Each foot of a walking robot has an upright ankle bracket on its deck. When the robot brakes a step, the ankle pushes that bracket toward the toes. Two of these parts stand before it, one at each edge, and back it up.

Take the bracket's front face and the top of the deck as datum.
- The bracket's edge is 73 mm high and offers a flat face to lean on.
- The deck is 7 mm thick, with two 4.5 mm holes in line, 14 and 48 mm ahead of the bracket.
- On one side a post stands 6 mm from the line of those holes, from 84 to 106 mm ahead.
- Push: 350 N on each part, at worst at the top of the bracket's edge.
- Feet get knocked and are handled in service, so nothing may be sharp.

Number needed: 200 a year.

A push at the top tries to tip the part over its front end and lift its rear. I run a low toe forward to 155 mm ahead of the bracket. The screw 14 mm ahead then has a lever of 141 mm, and would hold the tipping alone with 350 × 73 / 141 = 181 N. Two M4 from below are plenty.

The rear edge is upright and 73 mm high, to bear on the bracket over its full height. From there the top slopes down and blends into the toe with a 70 mm radius.

Thickness is 8 mm, which leaves 2 mm to the post and room for the M4 threads. A three-cornered window lightens the tall end. It leaves a strip 8 mm wide along the bracket and 9 mm under the slope, and stays clear of the screw holes.

It is a flat profile milled from 7075 plate, then tumbled to break the edges and anodised.

The model, in CadQuery:

```python
"""Fin. x = 0 is the middle of its thickness. The bracket's front face lies at y = 40 and the top of the deck at z = -88; the toes are toward -y, and z is up."""

import math
import cadquery as cq

DECK_Z = -88
FRONT_Y = (40, 60)
FIN_X = (42, 50)
DECK_T = 7

PITCH = {2.5: 0.45, 3: 0.5, 4: 0.7, 5: 0.8, 6: 1, 8: 1.25}
POINT = math.tan(math.radians(31))  # of a 118 degree drill


def tapped(d, length, grip):
    """A blind tapped hole with its run-out, going up from z = 0. grip: how much the screw passes before the thread begins."""
    r, pitch = d / 2, PITCH[d]
    core, thread = r - pitch / 2, length + 2 * pitch - grip
    return (
        cq.Workplane("XZ")
        .polyline([
            (0, 0),
            (r, 0),
            (r, thread),
            (core, thread),
            (core, thread + 2 * pitch),
            (0, thread + 2 * pitch + core * POINT),
        ])
        .close()
        .revolve(360, (0, 0, 0), (0, 1, 0))
    )


FIN_FEET = [(0, -8), (0, 26)]


def make_fin():
    thickness = FIN_X[1] - FIN_X[0]
    side = cq.Workplane("YZ", origin=(-thickness / 2, 0, 0))

    fin = (
        side.polyline([
            (FRONT_Y[0], DECK_Z),
            (FRONT_Y[0], -15),
            (26, -15),
            (-18, -78),
            (-115, -82),
            (-115, DECK_Z),
        ])
        .close()
        .extrude(thickness)
    )
    for y, z, radius in [(26, -15, 8), (-18, -78, 70), (-115, -82, 3)]:
        fin = fin.edges(cq.selectors.NearestToPointSelector((0, y, z))).fillet(radius)

    window = (
        side.polyline([(32, -68), (32, -22), (0, -68)])
        .close()
        .extrude(thickness)
        .edges("|X")
        .fillet(3.5)
    )
    fin = fin.cut(window)

    hole = tapped(4, 16, DECK_T)
    for x, y in FIN_FEET:
        fin = fin.cut(hole.translate((x, y, DECK_Z)))
    return fin


result = make_fin()
```
